Background: in a tracked carrier's frame, a short lengthwise member bridges two cross tubes and supports the front of the battery tray.

What it has to do:
- Fill the 188 mm between the two tubes' facing sides. Both are 20 mm high, and their tops are level with its own.
- Carry a deck strip 30 mm wide on its top.
- Take a 4.2 mm tapping screw from above, 50 mm from the rear tube's face, on the centreline.
- Take the tray's M6 screw from above at 94 mm. A 10 mm sleeve under the nut must bear beneath the top surface's wall, so that tightening to 5 kN crushes nothing.
- Carry 730 N at mid-length, which is the 25 kg battery set in a 3 g jolt.
- Resist mud and rain. One per machine, 200 a year.

A 30 x 20 mm rectangular tube matches both the deck strip and the height of its neighbours. Sawn to 188 mm, it fits between them and is welded at both ends.

The tray screw sets the holes. The top wall has a 6.6 mm clearance hole, while the bottom wall is opened to 10.5 mm so that the sleeve can pass and bear on the inside of the top wall. The clamp force then never reaches the side walls. A 3.3 mm pilot in the top wall takes the tapping screw.

These M6 holes lie at mid-span, where the jolt bends most: 730 x 188 / 4 = 34 Nm. About 730 mm³ of section is left there, so the stress is 47 MPa. S235 with a 2 mm wall is enough. The tube is powder coated with the frame.

CAD program (FreeCAD, mm):

```python
"""Rear spine. The origin is at mid-length, 94 mm ahead of the rear tube's face; Z runs forward, Y up."""

import FreeCAD as App
import Part
from FreeCAD import Vector

TUBE_W, TUBE_H = 40, 20  # the cross tubes lie flat; the spine is as high
LIGHT = (2, 3)  # the spine's wall and corner
SLIM_W = 30  # the spine's width
MID_TUBE_Y = 450
SHORT_TUBE_Y = 678
PILOT_D = 3.3
REAR_SPINE_L = SHORT_TUBE_Y - MID_TUBE_Y - TUBE_W
REAR_SPINE_Y = (MID_TUBE_Y + SHORT_TUBE_Y) / 2
TRAY_SCREW_Y = 564
HOLE_M6 = 6.6
TRAY_SLEEVE_HOLE = 10.5
SPINE_SCREW_Y = 520


def rounded_bar(w, h, r, length):
    bar = Part.makeBox(w, h, length, Vector(-w / 2, -h / 2, -length / 2))
    corners = [e for e in bar.Edges if abs(e.Length - length) < 1e-6]
    return bar.makeFillet(r, corners)


REAR_SPINE_PILOTS, REAR_SPINE_BOLTS = [(0, SPINE_SCREW_Y - REAR_SPINE_Y)], [TRAY_SCREW_Y - REAR_SPINE_Y]
w = SLIM_W
h = TUBE_H
length = REAR_SPINE_L
wall, r = LIGHT
pilots = REAR_SPINE_PILOTS
pilot = PILOT_D
bolts = REAR_SPINE_BOLTS

tube = rounded_bar(w, h, r, length).cut(rounded_bar(w - 2 * wall, h - 2 * wall, r - wall, length))
for x, z in pilots:
    tube = tube.cut(Part.makeCylinder(pilot / 2, 3 * wall, Vector(x, h / 2 - 1.5 * wall, z), Vector(0, 1, 0)))
for z in bolts:
    # the screw passes the top wall, the sleeve the bottom wall
    tube = tube.cut(Part.makeCylinder(HOLE_M6 / 2, h, Vector(0, 0, z), Vector(0, 1, 0)))
    tube = tube.cut(Part.makeCylinder(TRAY_SLEEVE_HOLE / 2, h, Vector(0, 0, z), Vector(0, -1, 0)))

result = tube
Part.show(result)
```
